A heated vacuum platen collects air in a gallery along each long edge. This pipe takes the far gallery's air under the platen to an upright suction pipe at the near edge.

Datum: the underside of the platen's backing, on the axis of the far port.
- Far port: a hole of 76.5 through the backing, which is 15 thick mild steel.
- Suction pipe: outside 130, bore 99, mild steel, its axis upright and 2,780 away. Its top is welded to the same backing. Its side hole of 76.5 has its middle 280 below the datum.
- Lagging covers the first 60 under the backing.
- Inside: down to 30 Pa, with acetic acid fumes. Outside: air at 1 bar. Up to 180 °C.
- Both joints must be leak-tight for years, and cannot be reached once the machine is closed.
- Yearly need: 360.

Joints that nobody can reach should be few, so the pipe is seamless S235 tube with a single bend, a weld at each end and one bellows between. An elbow would add two more seams to leak-test.

The tube is 76.1 x 4, which at its nominal size slips into both holes with 0.4 to spare. Seamless tube may be 1% over, 76.9, so an end that is too thick is ground to 76.1 over its first 35. Outside air puts only 0.1 x 76.1 / 8 = 1 MPa into the wall; its thickness serves bending and welding. The bend's radius is 150, about twice the diameter, made over a mandrel so that the bore stays round.

The upright leg starts flush with the backing's upper face and stays straight for 145, through backing and lagging. The long leg runs 2,745 from the port's axis. Its square end then stands 35 from the suction pipe's axis: 14.5 inside the bore at mid-width and still within the wall at the sides, so no saddle has to be cut. It stays bare for TIG welding.

The long leg has a stainless steel bellows at its middle. Both the pipe's ends are fixed to the backing, and with the platen at 180 °C and the bare pipe at about 60 °C they move 0.000012 x 120 x 2,780 = 4 further apart than the pipe grows. Without the bellows, an upright leg of 280 bent so far would bear 3 x 200,000 x 38 x 4 / 280² = 1,160 MPa at its weld; the bend's give takes off about a third, which still leaves over three times the steel's yield of 235 MPa. The bellows takes up the 4 instead.

It is bought with steel weld ends of the tube's size and ten waves of 316L sheet, 0.5 thick and 100 across. It is ordered for 5 of stretch, 5,000 times over, which is a warm-up a day for 13 years, and for at most 200 N/mm; its 20 walls, each 13 deep, give about 3.14 x 85 x 200,000 x 0.5³ / 13³ / 20 = 150. At 200 it pulls with 800 N, and the outside air adds 0.1 x 0.785 x 85² = 570. The upright leg then bears 1,370 x 280 / 15,500 = 25 MPa at its weld; the half of the pipe that hangs on it bends it the other way, by 5. The bellows' own seams and its two welds to the tube are leak-tested before the pipe goes in. Rods across the bellows keep the pipe straight until both its ends are welded, and are then taken off.

CAD program (FreeCAD, mm):

```python
"""Cross pipe."""

import FreeCAD as App
import Part
from FreeCAD import Vector

PASS_Z = 1000
PLATEN_W = 2900
PLATEN_T = 50
BACKING_T = 15
PLATEN_Z = PASS_Z - PLATEN_T
BACKING_Z = PLATEN_Z - BACKING_T
VACUUM_X = PLATEN_W / 2 - 60
CROSS_PIPE_D = 76.1
CROSS_PIPE_Z = 655
CROSS_BEND = 150
PIPE_WALL = 4
BELLOWS_WAVES = 10
BELLOWS_PITCH = 8
BELLOWS_DEPTH = 13
BELLOWS_SHEET = 0.5
BELLOWS_END = 4  # straight, half of it within the tube's wall
BELLOWS_GAP = BELLOWS_WAVES * BELLOWS_PITCH + BELLOWS_END


def bent(corners, radius, section):
    start, corner, end = corners
    down = (corner - start).normalize()
    along = (end - corner).normalize()
    bend_start = corner - down * radius
    bend_end = corner + along * radius
    centre = bend_start + along * radius
    axis = down.cross(along)

    top = section.translated(start)
    bend = section.translated(bend_start)
    side = bend.rotated(centre, axis, 90)

    drop = top.extrude(bend_start - start)
    elbow = bend.revolve(centre, axis, 90)
    run = side.extrude(end - bend_end)
    return drop.multiFuse([elbow, run]).removeSplitter()


def pipe_run(z, reach):
    """Down from a socket in the platen's backing, then toward the suction pipe."""
    return [
        Vector(0, 0, BACKING_T),
        Vector(0, 0, z - BACKING_Z),
        Vector(-reach, 0, z - BACKING_Z),
    ]


def make_bellows(middle, root):
    """Takes up the platen's growth. Its waves are drawn as a zigzag, and its weld ends as part of the tube."""
    half = BELLOWS_WAVES * BELLOWS_PITCH / 2
    thick = BELLOWS_SHEET * (1 + (2 * BELLOWS_DEPTH / BELLOWS_PITCH) ** 2) ** 0.5  # the slanted sheet, measured outward
    line = [
        Vector(k * BELLOWS_PITCH / 2 - half, 0, root - thick / 2 + (k % 2) * BELLOWS_DEPTH)
        for k in range(2 * BELLOWS_WAVES + 1)
    ]
    straight = Vector(BELLOWS_END, 0, 0)
    inside = [line[0] - straight] + line + [line[-1] + straight]
    outside = [point + Vector(0, 0, thick) for point in reversed(inside)]
    outline = [middle + point for point in inside + outside + inside[:1]]
    return Part.Face(Part.makePolygon(outline)).revolve(middle, Vector(1, 0, 0), 360)


CROSS_RUN = pipe_run(CROSS_PIPE_Z, 2 * VACUUM_X - 35)
corners = CROSS_RUN
radius = CROSS_BEND
d = CROSS_PIPE_D
wall = PIPE_WALL

outer = Part.Face(Part.Wire(Part.makeCircle(d / 2)))
inner = Part.Face(Part.Wire(Part.makeCircle(d / 2 - wall)))
section = outer.cut(inner).Faces[0]

# The long leg is parted at its middle for the bellows
middle = (corners[1] + corners[2]) * 0.5
half_gap = Vector(BELLOWS_GAP / 2, 0, 0)
port_half = bent([corners[0], corners[1], middle + half_gap], radius, section)
bellows = make_bellows(middle, (d - wall) / 2)

end = corners[2]
rest = middle - half_gap - end
bore = Part.makeCylinder(d / 2 - wall, rest.Length, end, rest)
suction_half = Part.makeCylinder(d / 2, rest.Length, end, rest).cut(bore)

result = port_half.multiFuse([bellows, suction_half])
Part.show(result)
```
